This is one side of a drone's hull band, the wall between lid and belly. Datum: hull centre at the arms' height, x outward, z up.

The skin follows (x/128)^3.3 + (y/205)^3.3 = 1 at z = 0, and stands in by 4.7 mm at the top rim (z = 29.5) and 5.5 mm at the bottom rim (z = -35.5). The piece ends at y = ±82, where the neighbours' tongues lap 6 mm inside it, 2.3 mm under the skin.

A 38 mm arm tube leaves along x and is pushed in from outside. Foam strips 5 mm wide lie on both rims. M3 screws come from the lid at (111, ±50) and from the belly at (107, ±68). At (107, ±68) the frame's lower plate, underside z = -22.8, is also screwed down. The upper plate's top is at z = 22.8 and reaches x = 113.

Rain must stay out, also round the arm. No flight loads. 200 a year.

At 200 a year, a curved wall with undercuts on both rims suits powder-printed PA12, filled and painted. No mould has to open round it.

The wall is 2 mm, which leaves 0.3 mm to the neighbours' tongues. A bead of silicone fills this gap at assembly and keeps rain out at both ends. Both rims turn inward as flanges about 6 mm wide, so the 5 mm foam has a full seat.

Round the arm the skin flares into a boss that ends at x = 137, 47 mm across. It holds a groove for a 38 x 3 O-ring. The groove leaves 2.4 mm over the tube, so the ring is squeezed by 20% and still lets the arm slide in.

Threads are melted-in M3 inserts, six in all. The lid's posts stop at z = 23.5, just above the upper plate. Each lower post runs from the rim up to the lower plate and has an insert at either end, so belly and frame share it. The paint leaves groove, foam seats and insert holes bare.

The part in CadQuery (millimetres):

```python
"""Side hull."""

import math
import cadquery as cq

HULL_A, HULL_B, HULL_FULL = 128, 205, 3.3  # half width, half length, fullness of the plan
DRAFT = math.tan(math.radians(1))
DOME = (84, 65.5, 2.6)  # reach inward, height and fullness of the upper profile
BOWL = (74, 74.5, 2.5)
BAND_TOP, BAND_BOTTOM = 29.5, -35.5
BAND_WALL = 2
RIM_W = 5
HULL_JOINT = 82  # the band parts here, between the arms, to fit the printer
BOSS_END = 137
BOSS_D, BOSS_ROOT_D, BOSS_LENGTH = 47, 61, 22
ARM_SEAL_IN, ARM_GROOVE_W, ARM_GROOVE_DEPTH = 3.4, 3.6, 2.4  # for an O-ring 38 x 3
GLAND_D, GLAND_L = 46, 7.6  # the ring that carries this groove
LID_SCREWS = [(111, -50), (111, 50)]
FRAME_SCREWS = [(107, -68), (107, 68)]  # the belly's screws sit below the same posts
LUG_D = 9
RIB_T = 1.2
INSERT_D = 4
INSERT_L = 4
ARM_D = 38
CLAMP_H = 21.25
PLATE_T = 1.52
LOWER_FACE = -CLAMP_H - PLATE_T


def polar(r, angle):
    return r * math.cos(math.radians(angle)), r * math.sin(math.radians(angle))


def turned(profile):
    """A solid of revolution from (radius, place along the z axis) points."""
    return cq.Workplane("XZ").polyline(profile).close().revolve(360, (0, 0, 0), (0, 1, 0))


def peg(d, height, at=(0, 0, 0)):
    """A boss or core pin with draft: d across at its free end, which lies height above or below its foot."""
    return turned([(0, 0), (d / 2 + abs(height) * DRAFT, 0), (d / 2, height), (0, height)]).translate(at)


def plan(inset, z=0):
    """The hull's outline, drawn in by inset."""
    ways = [polar(1, 90 + 7.5 * k) for k in range(48)]
    rays = [(c, s, (abs(c) ** HULL_FULL + abs(s) ** HULL_FULL) ** (-1 / HULL_FULL)) for c, s in ways]
    points = [cq.Vector((HULL_A - inset) * c * r, (HULL_B - inset) * s * r, z) for c, s, r in rays]
    edge = cq.Edge.makeSpline(points, periodic=True, parameters=[float(k) for k in range(49)])
    return cq.Wire.assembleEdges([edge])


def inset_at(z, wall=0):
    """How far the skin, or a face that lies wall under it, stands in from the widest line at height z."""
    reach, high, full = DOME if z > 0 else BOWL
    rise = min(abs(z) / (high - wall), 1)
    return reach - (reach - wall) * (1 - rise ** full) ** (1 / full) + DRAFT * abs(z)


def hull_body(z0, z1, wall=0):
    """The solid hull between two heights, through sections at even steps along its profile."""
    fine = [(inset_at(z, wall), z) for z in (z0 + (z1 - z0) * k / 2000 for k in range(2001))]
    run = [0]
    for a, b in zip(fine, fine[1:]):
        run.append(run[-1] + math.dist(a, b))
    rows = [fine[min(range(2001), key=lambda i: abs(run[i] - run[-1] * k / 8))] for k in range(9)]
    return cq.Workplane(obj=cq.Solid.makeLoft([plan(*row) for row in rows]))


def outward(shape, at):
    """The shape placed at a screw, its x axis square to the hull's wall."""
    x, y = at
    angle = math.degrees(math.atan2(y * abs(y / HULL_B) ** 1.3 / HULL_B ** 2, x * abs(x / HULL_A) ** 1.3 / HULL_A ** 2))
    return shape.rotate((0, 0, 0), (0, 0, 1), angle).translate((x, y, 0))


def lug(at, z0, z1):
    """A screw boss with a web out to the wall."""
    boss = cq.Workplane("XY", origin=(15, 0, z0)).slot2D(30 + LUG_D, LUG_D).extrude(z1 - z0)
    return outward(boss, at)


def rib(length, height, thickness=RIB_T):
    """Along x from the origin, with draft; its free edge lies height above or below z = 0."""
    foot = thickness / 2 + abs(height) * DRAFT * 0.7
    return (
        cq.Workplane("YZ")
        .polyline([(-foot, 0), (foot, 0), (thickness / 2, height), (-thickness / 2, height)])
        .close()
        .extrude(length)
    )


def arm_boss(end, inside=False):
    """The flare round an arm, or its hollow, with the groove of the arm's sealing ring."""
    wall, lip, groove = BAND_WALL * inside, ARM_D / 2 + 0.3, ARM_D / 2 + ARM_GROOVE_DEPTH
    root, near, far = BOSS_ROOT_D / 2 - wall, end - ARM_SEAL_IN - ARM_GROOVE_W / 2, end - ARM_SEAL_IN + ARM_GROOVE_W / 2
    if inside:
        start, sagitta = (near - 2.2, BOSS_D / 2 - 1.2), 0.8
        mouth = [(near - 1.6, lip), (near - 0.3, lip), (near, groove), (far, groove), (far + 0.3, lip), (end + 60, lip), (end + 60, 0)]
    else:
        start, sagitta = (end - 0.6, BOSS_D / 2), 1.2
        mouth = [(end, lip - 2), (end, 0)]
    return (
        cq.Workplane("XZ")
        .moveTo(*start)
        .sagittaArc((end - BOSS_LENGTH - wall / 2, root), sagitta)
        .polyline([(end - 2 * BOSS_LENGTH, root), (end - 2 * BOSS_LENGTH, 0), *reversed(mouth)], includeCurrent=True)
        .close()
        .revolve(360, (0, 0, 0), (1, 0, 0))
    )


def insert_hole(at, way):
    """A hole for an insert, up or down from at."""
    r = INSERT_D / 2
    profile = [(0, -0.2), (r, -0.2), (r, INSERT_L + 0.3), (r - 0.3, INSERT_L + 3), (0, INSERT_L + 3)]
    return turned([(x, way * z) for x, z in profile]).translate(at)


def slab(z0, z1):
    return cq.Workplane("XY", origin=(0, 0, z0)).box(600, 600, z1 - z0, centered=(True, True, False))


def band_body(wall):
    return hull_body(BAND_BOTTOM + wall, BAND_TOP - wall, wall)


def band_room():
    """The hollow of the band, open above and below, around the screw posts."""
    # the seal's groove keeps its inner flank where the wall runs past it
    gland = cq.Workplane("YZ", origin=(BOSS_END, 0, 0)).circle(GLAND_D / 2).extrude(-GLAND_L)
    room = band_body(BAND_WALL).cut(gland)
    room = room.union(arm_boss(BOSS_END, True).intersect(slab(BAND_BOTTOM + BAND_WALL + 0.5, BAND_TOP - BAND_WALL - 0.5)))
    for seam, way, screws, end in ((BAND_TOP, 1, LID_SCREWS, BAND_TOP - 6), (BAND_BOTTOM, -1, FRAME_SCREWS, LOWER_FACE)):
        outline = plan(inset_at(seam) + RIM_W + 1, seam - way * (BAND_WALL + 1))
        opening = cq.Workplane(obj=cq.Solid.extrudeLinear(outline, [], cq.Vector(0, 0, way * (BAND_WALL + 2))))
        for at in screws:
            opening = opening.cut(lug(at, *sorted((0, 2 * seam))))
        room = room.union(opening)
        for at in screws:
            room = room.cut(peg(LUG_D - 1.4, end - seam, (*at, seam)))
            room = room.cut(outward(rib(22, -way * 5.5).translate((0, 0, seam)), at))
    return room


def hull_band():
    """The band, open above and below, with the boss and screw posts of its side."""
    band = band_body(0)
    band = band.union(arm_boss(BOSS_END).intersect(slab(BAND_BOTTOM + 0.5, BAND_TOP - 0.5)))
    band = band.cut(band_room())
    for at in LID_SCREWS:
        band = band.cut(insert_hole((*at, BAND_TOP), -1))
    for at in FRAME_SCREWS:
        band = band.cut(insert_hole((*at, BAND_BOTTOM), 1))
        band = band.cut(insert_hole((*at, LOWER_FACE), -1))
    return band


result = hull_band().intersect(
    cq.Workplane("XY").box(2 * HULL_B, 2 * HULL_JOINT, 200, centered=(False, True, True))
)
```
